Inside a float valve, one lever turns a pull from the float linkage into a push on the plug. Take its pivot as datum. The pivot is an 8 mm pin in a fork with a 6 mm gap. A second 8 mm pin, 120.5 mm away, joins it to two links whose inner faces are 5.2 mm apart.

About 41 mm from the pivot the lever passes through the plug's window, 6 mm wide and 21 mm long, between an R60 crown that it pushes and an R10 heel. It tilts up to 12.6° from square there. With the tank flooded the links pull with 666 N and the plug pushes back with 1,950 N.

When the valve is fully open, another lever's straight edge must come to rest on this one's end, 10.3 mm from the second pin's centre. It works in drinking water up to 80 °C. Make 10,000 a year.

A plain straight bar does this job. The 6 mm window and fork and the 5.2 mm between the links set its thickness at 5 mm. The width is 18 mm: at full tilt the window leaves 18.8 mm between crown and heel.

Bending is worst at the plug: 666 N × 79 mm over 5 × 18²/6 = 270 mm³ gives 195 MPa. Bright drawn 304 flat, with a yield of at least 350 MPa, carries that, and its smooth drawn edge bears on the crown without machining.

The bar is cropped to length with ends rounded to 10.3 mm about the pin centres, which places the open stop. The 8.2 mm holes leave 4.9 mm to the edge, less than the thickness, so they are drilled and not pierced.

Both ends and both edges are alike, so the lever can't be fitted the wrong way round.

The part in OpenSCAD (millimetres):

```openscad
// Closing lever.

$fn = 96;

eps = 0.01;

pin_hole = 8.2;

// closing lever
lever_l = 120.5;
lever_w = 18;
lever_t = 5;
lever_r = 10.3;

// alike at both ends and on both edges, so that it fits any way round; the end at the links is the open stop
module lever() {
    difference() {
        linear_extrude(lever_t)
            intersection() {
                hull()
                    for (x = [0, lever_l])
                        translate([x, 0])
                            circle(r = lever_r);
                translate([lever_l / 2, 0])
                    square([2 * lever_l, lever_w], center = true);
            }
        for (x = [0, lever_l])
            translate([x, 0, -eps])
                cylinder(d = pin_hole, h = lever_t + 2 * eps);
    }
}

lever();
```
